We need a short connecting beam that ties pieces in two planes at right angles, in the chassis corners, the torso's top and the head's floor of a toy robot.

It has five pin positions in a row, 8 mm apart. Counted from the first, positions 0, 16 and 32 mm take pins along one direction; 8 and 24 mm take them square to it. Pins enter from either side. They are 4.8 mm in diameter, with a 5.9 mm collar reaching 0.8 mm past the joint plane and a barb that must catch behind a shoulder 7.1 mm past it. Joint planes lie 4 mm from the hole line.

Neighbours fill the next grid places, so stay within 4 mm of the hole line to each side, above and below, and within 4 mm past the end holes. Pieces may turn about the end holes. A child pulls a single pin with up to 30 N. Indoor use; 300,000 a year.

Two pin directions in one bar mean holes at right angles. The beam is injection moulded in ABS, parted at half height: the mould's halves form the three upright holes, and two slides meet in the two that lie across.

The bores are 4.9 mm, with 6.2 mm counterbores for collar and barb. Their floors stand 6.2 mm apart in both directions, so every pin seats alike. The bar is 7.8 mm high and 7.4 mm wide, which makes the counterbores 0.8 mm deep on top and 0.6 mm at the sides.

Alternating the directions leaves 3.1 mm of plastic between neighbouring bores. The thinnest place is the wall of about 0.6 mm beside the upper and lower counterbores; beside the bore itself it is 1.25 mm.

The ends are round, 3.7 mm in radius about the last holes, so a neighbour can turn there within the 4 mm limit. The flanks have 0.6 degrees of draft from the middle.

The model, in build123d:

```python
"""Cross beam 5."""

import math
from functools import cache
from build123d import *

U = 8  # hole pitch
DRAFT = 0.6
SLOPE = math.tan(math.radians(DRAFT))
BEAM_H = 7.8
BEAM_W = 7.4  # beam of the pin-and-beam system
HOLE = 4.9  # pin hole of the pin-and-beam system
SINK, SINK_DEPTH = 6.2, 0.8  # counterbore of the pin-and-beam system
AXLE_D, AXLE_ARM = 4.8, 1.84  # cross axle of the pin-and-beam system
GRIP, GRIP_LENGTH, CROSS_PLAY = 0.03, 4, 0.02
LEAD_IN = 0.3
CUT, KEEP = Mode.SUBTRACT, Mode.INTERSECT


def turned(profile, both=False, axis=Axis.Z):
    """A solid of revolution from (radius, height) corners; both: with its mirror image below height 0."""
    if both:
        profile = [*profile, *((r, -h) for r, h in reversed(profile) if h)]
    with BuildPart() as solid:
        with BuildSketch(Plane.XZ):
            Polygon(*(profile if axis == Axis.Z else [(h, r) for r, h in profile]), align=None)
        revolve(axis=axis)
    return solid.part


@cache
def block(length, width, root, tip, radius=0.0, draft=DRAFT):
    """A rib, pad or pocket that narrows from its root to its tip."""
    lean = abs(tip - root) * math.tan(math.radians(draft))
    with BuildPart() as solid:
        for height, less in ((root, 0), (tip, lean)):
            with BuildSketch(Plane.XY.offset(height)):
                if radius:
                    RectangleRounded(length - 2 * less, width - 2 * less, radius - less)
                else:
                    Rectangle(length - 2 * less, width - 2 * less)
        loft(ruled=True)
    return solid.part


@cache
def pin_hole(height=BEAM_H, beyond=0.0, draft=0.0):
    """Pin hole with a counterbore at each end; beyond: carried on through a skin."""
    floor = height / 2 - SINK_DEPTH
    bore = [(HOLE / 2, 0), (HOLE / 2 + floor * math.tan(math.radians(draft)), floor)] if draft else [(HOLE / 2, floor)]
    mouth = SINK / 2 + beyond * 2 * SLOPE
    return turned([*bore, (SINK / 2 - 0.02, floor), (mouth, height / 2 + beyond), (0, height / 2 + beyond)], both=True)


@cache
def cross(more=0.0, more_y=0.0):
    """Section of a cross axle, with more added all round, but more_y at the two tips on y."""
    with BuildSketch() as section:
        for turn, tip in ((0, more), (90, more_y)):
            with BuildSketch(mode=Mode.PRIVATE) as arm:
                Rectangle(U, AXLE_ARM + 2 * more, rotation=turn)
                Circle(AXLE_D / 2 + tip, mode=KEEP)
            add(arm.sketch)
    return section.sketch


def cross_bore(rows):
    """A cross hole through rows of (height, how much it is opened from the size that grips)."""
    with BuildPart() as hole:
        for z, opened in rows:
            with BuildSketch(Plane.XY.offset(z)):
                add(cross(opened + CROSS_PLAY, opened - GRIP / 2))
        loft(ruled=True)
    return hole.part


@cache
def axle_hole(height=BEAM_H):
    """Cross hole: it grips in the middle and opens toward both mouths."""
    grip = min(GRIP_LENGTH, height - 1.2) / 2
    return cross_bore([(-height / 2, LEAD_IN / 2), (-grip, 0), (grip, 0), (height / 2, LEAD_IN / 2)])


@cache
def web_pocket():
    """The waisted pocket between two holes of a beam, on both faces."""
    with BuildPart() as pocket:
        add([block(U / 2, BEAM_W - 2, 0, s * 0.5, 0, 5) for s in (1, -1)])
        with GridLocations(U, 0, 2, 1):
            add(turned([(BEAM_W / 2 - 0.15, 0), (BEAM_W / 2 - 0.05, 1), (0, 1)], both=True), mode=CUT)
    return pocket.part


@cache
def beam(holes, height=BEAM_H):
    """A straight beam from its first hole along x. o: pin hole, x: cross hole; p and c: the same, turned across."""
    last, r = U * (len(holes) - 1), BEAM_W / 2
    across = [h in "pc" for h in (holes[0], holes[-1])]
    with BuildPart() as part:
        with BuildSketch():
            with Locations((last / 2, 0)):
                Rectangle(last, BEAM_W)
            for x, square in zip((0, last), across):
                with Locations((x, 0)):
                    Rectangle(U + 1, BEAM_W) if square else Circle(r)
        extrude(amount=height / 2, both=True, taper=DRAFT)
        if any(across):
            with BuildSketch(Plane.XZ):
                with Locations((last / 2, 0)):
                    SlotCenterToCenter(last, height)
                for x, square in zip((0, last), across):
                    if not square:
                        with Locations((x, 0)):
                            Rectangle(U + 1, height)
            extrude(amount=U, both=True, mode=KEEP)
        bores = [Pos(U * k, 0) * Rot(90 * (kind in "pc"), 0, 0) * (pin_hole if kind in "op" else axle_hole)(height) for k, kind in enumerate(holes)]
        webs = [Pos(U * k + U / 2, 0, s * height / 2) * web_pocket() for k in range(len(holes) - 1) if holes[k:k + 2] == "oo" for s in (1, -1)]
        add(bores + webs, mode=CUT)
    return part.part


result = beam('opopo')
```
